Two M12 proximity switches, 50 mm long, tell a lifting platform when it is fully down and fully up; design what holds them. They lie horizontally, one above the other, with their ends 2 mm from a flat target that moves up and down. Their axes belong 80 and 144 mm above a steel base plate, and each must be adjustable by 3 mm up or down. The base plate has two M5 threads, 24 mm apart, on a line parallel to the target and 43 mm from its face. Expect vibration and a tug on the cables now and then. Quantity: 200 a year.

The job is light, but the switches must not shake out of place. An angle of 3 mm steel, laser cut and bent once, is stiff enough and needs no tool of its own.

The upright web is 44 mm wide and 164 high, 20 mm above the upper switch. Each switch sits in an upright slot, 12.5 mm wide, with 8 mm between its end centres. That gives 4 mm of adjustment each way, and the switch's own two nuts lock it. Moving it in its nuts sets the 2 mm gap.

The foot points away from the target and is 34 mm long, with two 5.5 mm holes 23 mm from the web. They lie 12 mm to each side of the middle, so a hex key passes beside the 12 mm switches and the bracket can be tightened with them in place. It is zinc plated after bending, which covers the cut edges too.

The model, in build123d:

```python
"""Switch bracket."""

import math
from build123d import *

BRACKET_T = 3
STROKE = 50
BASE_Z = 402
LANE_DEEP = 1
PLATE_Z = BASE_Z + LANE_DEEP  # top face of the base plate, on which the foot stands
FLAG_Z = 490
FLAG_H = 14
SWITCH_FOOT = 34
SWITCH_W = 44
SWITCH_SET = 8
CLEAR = {3: 3.4, 4: 4.5, 5: 5.5, 6: 6.6, 8: 9, 10: 11}
CUT, SIDES = Mode.SUBTRACT, (-1, 1)


def folded(points, thickness, radius, plane):
    """The section of a bent sheet, from the corners of its middle line."""
    with BuildSketch(plane) as section:
        with BuildLine():
            FilletPolyline(*points, radius=radius + thickness / 2)
            offset(amount=thickness / 2, side=Side.BOTH)
        make_face()
        for tip, inner in ((points[0], points[1]), (points[-1], points[-2])):
            with Locations(Location(tip, math.degrees(math.atan2(tip[1] - inner[1], tip[0] - inner[0])))):
                Rectangle(thickness, 2 * thickness, align=(Align.MIN, Align.CENTER), mode=CUT)
    return section.sketch


def angle_bracket(width, foot, high, foot_holes, web_holes, travel=0):
    """An angle whose web stands on x = 0 to -BRACKET_T, and whose foot runs toward +x. With travel, the web's holes are upright slots."""
    with BuildPart() as bracket:
        extrude(folded([(foot, BRACKET_T / 2), (-BRACKET_T / 2, BRACKET_T / 2), (-BRACKET_T / 2, high)], BRACKET_T, BRACKET_T, Plane.XZ), width / 2, both=True)
        for x, y, d in foot_holes:
            with Locations((x, y, 0)):
                Cylinder(d / 2, 4 * BRACKET_T, mode=CUT)
        with BuildSketch(Plane.YZ):
            for y, z, d in web_holes:
                with Locations((y, z)):
                    SlotCenterToCenter(travel, d, rotation=90) if travel else Circle(d / 2)
        extrude(amount=-BRACKET_T, mode=CUT)
    return bracket.part


SWITCH_HEIGHTS = [FLAG_Z - PLATE_Z - FLAG_H / 2, FLAG_Z - PLATE_Z + FLAG_H / 2 + STROKE]  # an edge of the flag reaches each at the end of the stroke
SWITCH_BRACKET = (SWITCH_W, SWITCH_FOOT, SWITCH_HEIGHTS[1] + 20, [(SWITCH_FOOT - 11, way * 12, CLEAR[5]) for way in SIDES], [(0, z, 12.5) for z in SWITCH_HEIGHTS], SWITCH_SET)

result = angle_bracket(*SWITCH_BRACKET)
```
